The ground crew want a bar on two faces of the satellite to which protective covers can be tied. It flies with the satellite.

Each bar stands on two round spacers, 36 mm in diameter and 20 mm high, 260 mm apart. An M5 screw goes down through each spacer into the panel. The panel's threads can be off by 0.35 mm over that distance. Straps are up to 50 mm wide, and there should be room for one outside each spacer as well as between them. Assume a careless pull of 200 N at the very end, straight away from the panel.

It sits in full sunlight beside optical instruments, so it mustn't glint. Two a year.

Two pieces a year with two holes each are best sawn from flat bar and drilled. The stock is 25.4 x 15.9 mm 6061-T6.

A length of 410 mm leaves 75 mm beyond each screw. With the spacer's 18 mm radius taken off, 57 mm are open underneath, and a 50 mm strap fits. Between the spacers there are 224 mm.

A pull of 200 N at the end bends the bar at the screw with 15 N·m. The section there, less its hole, has about 840 mm³, so the stress is 18 MPa. The bar is far stronger than it has to be.

Both holes are 5.5 mm. Together they take up 0.5 mm of error in the distance, more than the panel's 0.35. That leaves 0.15 mm for the bar's own holes, so they are drilled on a mill by its readout, not to scribed lines, and kept free of paint. Black paint stops reflections.

CAD program (build123d, mm):

```python
"""Rail."""

import math
from functools import cache
from build123d import *

CLEAR = {2.5: 2.9, 3: 3.4, 4: 4.5, 5: 5.5, 6: 6.6, 10: 11}
RAIL = (410, 25.4, 15.875)
RAIL_BOLT = 260
UP = (Align.CENTER, Align.CENTER, Align.MIN)


def sin(angle):
    return math.sin(math.radians(angle))


def cos(angle):
    return math.cos(math.radians(angle))


def circle_of(d, count, start=0):
    return [(d / 2 * cos(start + 360 * k / count), d / 2 * sin(start + 360 * k / count)) for k in range(count)]


@cache
def make_bar(size, bolt):
    """Flat bar along x, its underside at z = 0, with two holes that lie bolt apart."""
    with BuildPart() as bar:
        Box(*size, align=UP)
        with Locations(*circle_of(bolt, 2)):
            Hole(CLEAR[5] / 2)
    return bar.part


result = make_bar(RAIL, RAIL_BOLT)
```
